We need 6,000 tyres a year for a classroom robot that drives on hard floors, table tops and low carpet. Each goes by hand over a plain plastic rim, 70 mm in diameter and 6 mm wide with 1 degree of draft and a 0.5 mm chamfer on its smaller edge, and must stay on without glue. Fitted, it should roll at 75 to 77 mm diameter and be no wider than 10 mm. It carries 20 N and has to grip on a 1 in 10 ramp.

Natural rubber grips smooth floors and stretches enough to go on by hand. Compression moulding suits a plain ring at this volume: the mould parts round the middle of the tread, and the tyre is stripped off its core.

The inner groove is 68.6 mm across, 1.4 mm under the rim, so the tyre sits stretched by 2% and holds itself. It is 9 mm wide, which leaves a 1.5 mm lip on each side of the 6 mm rim. The lips reach 0.8 mm down the rim's sides and stop the tyre from walking off. At the rim's smaller edge the chamfer takes 0.5 mm of that and leaves 0.3 mm of flat side, but the lip there only has to stop the tyre from moving toward the larger edge, up the draft.

As moulded it is 75 mm across; on the rim it stands about 76 mm. The tread has 75 cross grooves, 1 mm wide and 0.7 mm deep, with 2.5 mm of rubber left under them. The shoulders are rounded to 2 mm.

The model, in FreeCAD:

```python
"""Tyre."""

import FreeCAD as App
import Part
from FreeCAD import Vector

TYRE_D = 75
TYRE_W, TYRE_SHOULDER, TYRE_LIP_D = 9, 2, 67
TYRE_STRETCH = 1.4  # 2% on the diameter. Drawn as moulded; stretched over the rim, its tread stands 0.6 higher
TREADS, TREAD_W, TREAD_DEEP = 75, 1, 0.7
RIM_D, RIM_W = 70, 6

Z = Vector(0, 0, 1)

base = Vector(0, 0, -TYRE_W / 2)
tyre = Part.makeCylinder(TYRE_D / 2, TYRE_W, base)
tyre = tyre.cut(Part.makeCylinder(TYRE_LIP_D / 2, TYRE_W, base))

circles = [e for e in tyre.Edges if isinstance(e.Curve, Part.Circle)]
tyre = tyre.makeFillet(TYRE_SHOULDER, [e for e in circles if abs(e.Curve.Radius - TYRE_D / 2) < 0.01])
circles = [e for e in tyre.Edges if isinstance(e.Curve, Part.Circle)]
tyre = tyre.makeFillet(0.6, [
    e for e in circles
    if abs(e.Curve.Radius - TYRE_LIP_D / 2) < 0.01 and abs(abs(e.CenterOfMass.z) - TYRE_W / 2) < 0.01
])

tyre = tyre.cut(Part.makeCylinder((RIM_D - TYRE_STRETCH) / 2, RIM_W, Vector(0, 0, -RIM_W / 2)))

# Half a turn puts the seam in a tread groove, so that it splits no tread
tyre = tyre.rotated(Vector(0, 0, 0), Z, 180)

groove = Part.makeBox(
    2 * TREAD_DEEP, TREAD_W, TYRE_W,
    Vector(TYRE_D / 2 - TREAD_DEEP, -TREAD_W / 2, -TYRE_W / 2),
)
grooves = [groove.rotated(Vector(0, 0, 0), Z, (180 + 360 * i) / TREADS) for i in range(TREADS)]

result = tyre.cut(grooves)
Part.show(result)
```
